- 600,000 a year: 300 sheets form the 150 mm core of an 8-pole servo rotor.
- Shaft: ground seat of 46.05 mm; the core is shrunk on and passes 102 N·m.
- Magnets: 16 round the core, two to a pole, flat underneath, 20 mm wide and 4 mm thick, with 0.3 mm bevelled lower edges. Their outer faces lie at radius 57.5 mm, under a glass bandage.
- There are three rows of magnets along the core, each turned 1.67° from the next. One sheet must serve all rows.
- The magnets are glued by hand and need locating sideways.
- The whole core's inertia may be at most 0.014 kg·m².

One progressive die makes every sheet from M400-50A strip, 0.5 thick and coated with bonding varnish. The rows are staggered by turning the sheets on the round shaft, so no second pattern is needed.

Sixteen flats at radius 53.5 seat the magnets. Between them, ribs stand about 1 mm up the magnets' sides and leave 0.15 of play, so the worker needs no gluing jig. The ribs end at radius 55.4, well below the bandage. Because the next row is turned, its ribs also stop each magnet lengthwise.

The 46 bore is ground after stacking, for 0.05 of shrink.

A solid sheet would give a core of 0.0148 kg·m². Eight rounded triangular holes bring it to about 0.012. Each lies under the middle of a pole with its point outward, where the flux divides to either side and the steel is needed least.

CAD program (FreeCAD, mm):

```python
"""Rotor lamination."""

import FreeCAD as App
import Part
from FreeCAD import Vector

SHEET = 0.5
POLES = 8
SEATS = 16
SEAT_R = 53.5
MAGNET_W = 20
SEAT_PLAY = 0.15
SEAT_RIB_D = 110.8
SEAT_TURNS = [(i + 0.5) * 360 / SEATS for i in range(SEATS)]
ROTOR_BORE = 46
VENT_IN, VENT_OUT, VENT_W, VENT_R = 30, 51, 22, 3       # lightening holes, one under each pole

ORIGIN = Vector(0, 0, 0)
AXIS = Vector(0, 0, 1)


def cutter(points):
    """A prism right through the sheet, over (a, b) points; a third number is the radius of that corner."""
    corners = [Vector(p[0], p[1], -SHEET) for p in points]
    prism = Part.Face(Part.makePolygon(corners + corners[:1])).extrude(Vector(0, 0, 3 * SHEET))
    for a, b, radius in (p for p in points if len(p) == 3):
        middle = Vector(a, b, SHEET / 2)
        edges = [e for e in prism.Edges if e.CenterOfMass.distanceToPoint(middle) < 1e-4]
        prism = prism.makeFillet(radius, edges)
    return prism


def vent_points():
    return [(VENT_IN, -VENT_W / 2, VENT_R), (VENT_OUT, 0, VENT_R), (VENT_IN, VENT_W / 2, VENT_R)]


def seat_points():
    """The pocket of one magnet, between two ribs, open to the outside."""
    half = (MAGNET_W + SEAT_PLAY) / 2
    return [(SEAT_RIB_D, -half), (SEAT_R, -half, SHEET / 2), (SEAT_R, half, SHEET / 2), (SEAT_RIB_D, half)]


# The disc's seam lies in a pocket, so that every rib keeps a single outer face
sheet = Part.makeCylinder(SEAT_RIB_D / 2, SHEET).rotated(ORIGIN, AXIS, SEAT_TURNS[0])
sheet = sheet.cut(Part.makeCylinder(ROTOR_BORE / 2, 3 * SHEET, Vector(0, 0, -SHEET)))

seat = cutter(seat_points())
for turn in SEAT_TURNS:
    sheet = sheet.cut(seat.rotated(ORIGIN, AXIS, turn))

vent = cutter(vent_points())
for i in range(POLES):
    sheet = sheet.cut(vent.rotated(ORIGIN, AXIS, i * 360 / POLES))

result = sheet
Part.show(result)
```
